- Sits between a 4 inch loudspeaker, facing down, and the steel floor of a robot's box, which has sound holes.
- Must lift the loudspeaker so that its cone is free, and stop sound escaping sideways under the rim.
- Loudspeaker: rim 102 mm across and 0.8 mm thick; cone edge 93 mm across; the cone's surround bulges 3 mm below the rim.
- Four M4 studs rise 13 mm from the floor on an 81.5 mm square. The loudspeaker's nuts, 5 mm high, go on the same studs.
- Dry indoor use. One a year.

Thickness is the one real choice, and it is boxed in from both sides. The surround needs more than 3 mm, and the studs allow at most 13 − 5 − 0.8 = 7.2 mm. At 5 mm the surround has 2 mm to move at rest, and the nuts still fill with thread. Whether 2 mm is enough at full volume needs a listening test.

The ring is cut from 5 mm ABS sheet on a router, not by laser: ABS melts and can catch fire under the beam, and its fumes contain hydrogen cyanide. Sheet has the height built in, so the faces need no machining, and the plastic will not ring against the steel floor as a metal spacer could.

The bore is 94 mm, just clear of the cone's edge. The outside is a 102 mm square with 10 mm corners. A round ring of the rim's size would miss the studs, which stand 57.6 mm from the centre. The corners give them full support, and the sides still close the gap with 4 mm of width. The stud holes are 4.5 mm.

CAD program (build123d, mm):

```python
"""Speaker ring. Closes the gap between the loudspeaker's rim and the floor."""

from build123d import *

CLEARANCE = {3: 3.4, 4: 4.5, 5: 5.5, 6: 6.6, 8: 9, 12: 13.5}  # ISO 273, medium


def grid(xs, ys):
    return [Vector(x, y) for x in xs for y in ys]


def both(size):
    return -size / 2, size / 2


SPEAKER_D = 102
SPEAKER_LIFT = 5
SPEAKER_RING_BORE = 94
SPEAKER_HOLES = grid(both(81.5), both(81.5))

with BuildPart() as baffle:
    with BuildSketch():
        RectangleRounded(SPEAKER_D, SPEAKER_D, 10)
        Circle(SPEAKER_RING_BORE / 2, mode=Mode.SUBTRACT)
        with Locations(SPEAKER_HOLES):
            Circle(CLEARANCE[4] / 2, mode=Mode.SUBTRACT)
    extrude(amount=SPEAKER_LIFT)

result = baffle.part
```
